Drinking water at up to 8.6 bar and 5 to 71 °C, with a one-minute proof at 34.5 bar, has to be sealed between two flat metal faces. The lower face is a flange 24.2 mm across round a waterway that opens to 14 mm; the upper is the flat end of a 3/4-14 NPSM faucet inlet. A nut of 1.814 mm pitch draws them together, and its thread crests form a 24.6 mm bore round the seal. Taking the flange face as zero, the nut's full thread starts at 0.85 mm and its mouth is at 8 mm, so whatever height the seal takes is lost to the inlet's thread. Fitters use about 10 N m, sometimes 20. The yearly need is 6,000.

A flat ring cut from EPDM sheet on a steel-rule die suits two flat faces, and drinking-water grades of EPDM take hot water well. The outside is 24 mm, so the thread crests centre it with 0.3 mm a side. The 16 mm bore stays clear of the 14 mm waterway and leaves a web of 4 mm, wide enough to cut cleanly and lie flat.

At 2 mm thick it leaves the inlet 6 mm of nut. A quarter turn past contact closes the joint by 0.45 mm, a squeeze of 23%. I ask for a hard grade, 85 Shore A, so that this takes about 10 N m by estimate.

Water at 8.6 bar on a 20 mm seal pushes back with 270 N, and the proof at 34.5 bar with 1,080 N. At 10 N m the nut pulls with about 1,900 N, taking a torque factor of 0.2 on its 26.3 mm thread, so it holds against both. Nothing stops the nut at the right squeeze, though: 20 N m overloads the rubber, so the fitting instructions must give the torque.

The part in OpenSCAD (millimetres):

```openscad
// Gasket.

$fn = 96;

gasket_d = 24;
gasket_bore = 16;
gasket_t = 2;  // drinking-water grade, 85 Shore A; a quarter turn past contact, about 10 N m, squeezes it by 23%
outside = gasket_d;
bore = gasket_bore;
thickness = gasket_t;

linear_extrude(height = thickness)
    difference() {
        circle(d = outside);
        circle(d = bore);
    }
```
